We need the cap that closes the front of a collet spindle and takes the collet's thrust. Datum: its front face, level with the collet's face.

The ER32 collet has a 33 mm head with a 30 degree front cone. The head is 5.5 long, followed by a groove 3.6 wide and 29.2 across. A sleeve pushes the collet forward with up to 3,950 N, then draws back with up to 740 N; the collet must not follow it. Collets are changed by hand with the cap off.

The spindle's end face lies at 7.5. Its M52x1.5 thread runs back to 28, then a ground 56 mm register from 31 to 55, where a 60 mm collar begins. Around the collar stands the fixed bearing cap, 110 across, its face also at 55; the turning cap must not touch it. The cap turns in coolant and chips, and operators reach past it, so keep it under 85 across. It is tightened with a hand tool. Make 300 a year.

The collet centres on this cap, so thread, register and cone must share one axis: a turning job, in 42CrMo4 for a thread that is undone often.

The 56 mm register, 24 long, does the centring; the thread only pulls the cap against the spindle's face. The cap is 54 long, which leaves 1 mm to the collar and the fixed bearing cap behind.

The 30 degree seat is kept short, from 0.5 to 2.7 mm deep. The closing force over its projected ring, 3,950 N / 114 mm², gives 35 MPa. Behind it a lip 1.8 thick reaches into the collet's groove. The lip is bored 32.4 mm, 1.2 off centre. On one side it catches the head by 1.5 mm, and on the other the head passes, so the collet tilts and springs in by hand yet cannot follow the sleeve.

The outside is a smooth 74 mm cylinder with nothing to snag, with two 6 mm holes for a pin spanner.

The part in FreeCAD (millimetres):

```python
"""Nose cap."""

import math

import FreeCAD as App
import Part
from FreeCAD import Vector

NOSE_D = 74
NOSE_L = 54
SPANNER_D = 6
SPANNER_Z = 11
NOSE_WALL = 7.5
NOSE_THREAD = 52
REGISTER_D = 56
REGISTER_L = 24
ER_MAX = 33
ER_NOSE = 5.5
ER_NOSE_ANGLE = 30
ER_FACE = ER_MAX - 2 * ER_NOSE * math.tan(math.radians(ER_NOSE_ANGLE))
SEAT_L, LIP_Z, LIP_BORE, LIP_D, LIP_OFFSET, LIP_ROOM_D = 2.7, 5.7, 29.8, 32.4, 1.2, 36  # the collet's head springs in past the lip


def widened(d, length, angle):
    """A cone's diameter, so much further along."""
    return d + 2 * length * math.tan(math.radians(angle))


def chamfered(rows):
    """A turned outline as (radius, z) points, with its chamfers."""
    points = []
    for k, (d, z, *size) in enumerate(rows):
        for d2, z2, *_ in (rows[k - 1], rows[(k + 1) % len(rows)]) if size else ():
            share = size[0] / math.hypot((d2 - d) / 2, z2 - z)
            points.append(((d + (d2 - d) * share) / 2, z + (z2 - z) * share))
        if not size:
            points.append((d / 2, z))
    return points


NOSE_OUT = [(NOSE_D, 0, 1), (NOSE_D, NOSE_L, 0.5)]
NOSE_SEAT = [(widened(ER_FACE, SEAT_L, ER_NOSE_ANGLE), SEAT_L), (widened(ER_FACE, 0.5, ER_NOSE_ANGLE), 0.5)]
NOSE_IN = [
    (REGISTER_D, NOSE_L, 0.5), (REGISTER_D, NOSE_L - REGISTER_L), (NOSE_THREAD, NOSE_L - REGISTER_L),
    (NOSE_THREAD, NOSE_WALL + 4), (NOSE_THREAD + 0.5, NOSE_WALL + 4), (NOSE_THREAD + 0.5, NOSE_WALL),
    (LIP_BORE, NOSE_WALL), (LIP_BORE, LIP_Z), (LIP_ROOM_D, LIP_Z), (LIP_ROOM_D, SEAT_L),
    *NOSE_SEAT, (NOSE_SEAT[1][0], 0)]


def turned(rows):
    points = [Vector(r, 0, z) for r, z in chamfered(rows)]
    profile = Part.Face(Part.makePolygon(points + points[:1]))
    return profile.revolve(Vector(0, 0, 0), Vector(0, 0, 1), 360)


nose = turned(NOSE_OUT + NOSE_IN)
nose = nose.cut(Part.makeCylinder(LIP_D / 2, NOSE_WALL - LIP_Z, Vector(LIP_OFFSET, 0, LIP_Z)))
for side in 1, -1:
    floor = Vector(0, side * (NOSE_D / 2 - SPANNER_D), SPANNER_Z)
    # the cutter stands 1 mm proud of the outside
    nose = nose.cut(Part.makeCylinder(SPANNER_D / 2, SPANNER_D + 1, floor, Vector(0, side, 0)))

result = nose.removeSplitter()
Part.show(result)
```
